A network switch hangs from a cabinet rail by a clip, and this plate joins that clip to the case. Coordinates: y from the middle of the lower edge, z up the plate.

The case end is 136 x 38.5 mm with 2 mm chamfered corners. It offers M3 threads at y ±62.5 and ±29.5, each at z 5.5 and 33. The screws are countersunk, 5.5 mm across the head, and must end flush.

The clip lies on the outer face from y -26 to 20. It is held by four M3 press-in nuts with 4.2 mm shanks, 1.4 mm long, at y ±12, z 9.75 and 28.75, seated from inside.

A 100 N push on the far end of the case puts 11.3 N·m on the clip, pulling outward at its y -26 end. Quantity: 4,000 a year.

Sheet 5052-H32, 2.5 mm thick, suits both the 1.4 mm nut shanks and a turret punch. The plate is punched, tumbled and powder coated. Eight 3.4 mm holes are countersunk to 5.5 mm, and four plain 4.2 mm holes take the nuts.

All eight case threads are used because the load pulls the plate off the case. The inner screws at y -29.5 are the ones that work: their heads clear the clip's end by 0.75 mm, as near to the nuts as they can be.

Strength sets the thickness. Pivoting on the clip's end at y 20, the moment gives 11,300 / 49.5 = 228 N at the inner screws. Over 17.5 mm to the nuts that would bend a net width of 30.1 mm to about 350 MPa in 1.5 mm sheet, while the sheet yields near 190. The outer screws relieve this somewhat, but I would expect a permanent set at full load. At 2.5 mm the stress is about 127 MPa. The nuts' 1.4 mm shanks also suit this thicker sheet, and the clip's 8 mm screws still catch 2.2 mm of their thread. The clip sits 1 mm further out than on 1.5 mm sheet, which adds under 1% to its moment. The plate must still be tested at full load.

The model, in FreeCAD:

```python
"""Rear plate."""

import FreeCAD as App
import Part
from FreeCAD import Vector

DEPTH = 136
HEIGHT = 38.5
PLATE = 2.5  # 1.5 would suit the nuts, but yield under the clip's pull
CORNER = 2
SIDE = DEPTH / 2
BOSS_INSET = 5.5
RIB_Y = 29.5  # further channels hold the rear plate beside the clip, whose ends leave their screws free
BASE_SCREWS, COVER_SCREWS = ([(way * (SIDE - BOSS_INSET), z) for way in (-1, 1)] for z in (BOSS_INSET, HEIGHT - BOSS_INSET))  # y, z
BASE_RIBS, COVER_RIBS = ([(way * RIB_Y, z) for way in (-1, 1)] for z in (BOSS_INSET, HEIGHT - BOSS_INSET))
PORT_SCREWS = BASE_SCREWS + COVER_SCREWS
REAR_SCREWS = PORT_SCREWS + BASE_RIBS + COVER_RIBS
M3_CLEAR = 3.4
CSK_D = 5.5
CLINCH_D = 4.2
CLIP_Z = HEIGHT / 2
CLIP_SCREWS = [(y, z) for y in (-12, 12) for z in (-9.5, 9.5)]  # y from the plate's middle, z from its mid-height


def end_plate(screws):
    """The plate without its nut holes, lying flat with its outer face up."""
    plate = Part.makeBox(DEPTH, HEIGHT, PLATE, Vector(-SIDE, 0, 0))
    corners = [edge for edge in plate.Edges if edge.BoundBox.ZLength > PLATE / 2]
    plate = plate.makeChamfer(CORNER, corners)
    sink = CSK_D / 2  # a 90 degree cone is as deep as its radius
    for y, z in screws:
        plate = plate.cut(Part.makeCylinder(M3_CLEAR / 2, PLATE + 2, Vector(y, z, -1)))
        plate = plate.cut(Part.makeCone(0, CSK_D / 2, sink, Vector(y, z, PLATE - sink)))
    return plate


plate = end_plate(REAR_SCREWS)
for y, z in CLIP_SCREWS:
    plate = plate.cut(Part.makeCylinder(CLINCH_D / 2, PLATE + 2, Vector(y, CLIP_Z + z, -1)))

result = plate
Part.show(result)
```
